The rear end of a telescopic boom is closed by a removable cover. Two of these parts, one at each side inside the tube, give its screws something to hold.

- Boom: square steel tube, 108 mm inside.
- Cover: 6.35 mm plate lying flat against the tube's end, with one M8 screw 44 mm to each side of the centre, at mid-height.
- The screws reach 8 mm past the tube's end face.
- Inside, the sliding boom section comes to within 14 mm of that end face. Neither part nor screw may touch it.
- Load: the cover's own weight and an occasional kick.
- Outdoors, on a machine that is repainted rather than replaced.
- Needed: 120 a year.

The screw needs thread, and the sliding section limits the depth. A 9.53 mm plate, set flush with the tube's end, holds the full 8 mm of an M8 screw, which is one diameter. It still leaves about 4.5 mm to the moving section.

The tab is a 22 × 32 mm rectangle. Its outer edge lies against the tube's inner wall and is welded there. From that wall it reaches 12 mm past the screw's centre, enough metal round the thread. The load is slight, so mild steel S235 will do.

It is laser-cut, then drilled and tapped. A thread in the tab spares a loose nut that nobody could reach once the boom is assembled.

The part in CadQuery (millimetres):

```python
"""Tail tab."""

import cadquery as cq

T6 = 6.35
T10 = 9.53
OUTER_X = 120.65 / 2
TAIL_SCREW_X = 44

x0, x1 = TAIL_SCREW_X - 12, OUTER_X - T6

result = (
    cq.Workplane("XY")
    .moveTo((x0 + x1) / 2, 0)
    .rect(x1 - x0, 32)
    .moveTo(TAIL_SCREW_X, 0)
    .circle(8 / 2)
    .extrude(T10)
)
```
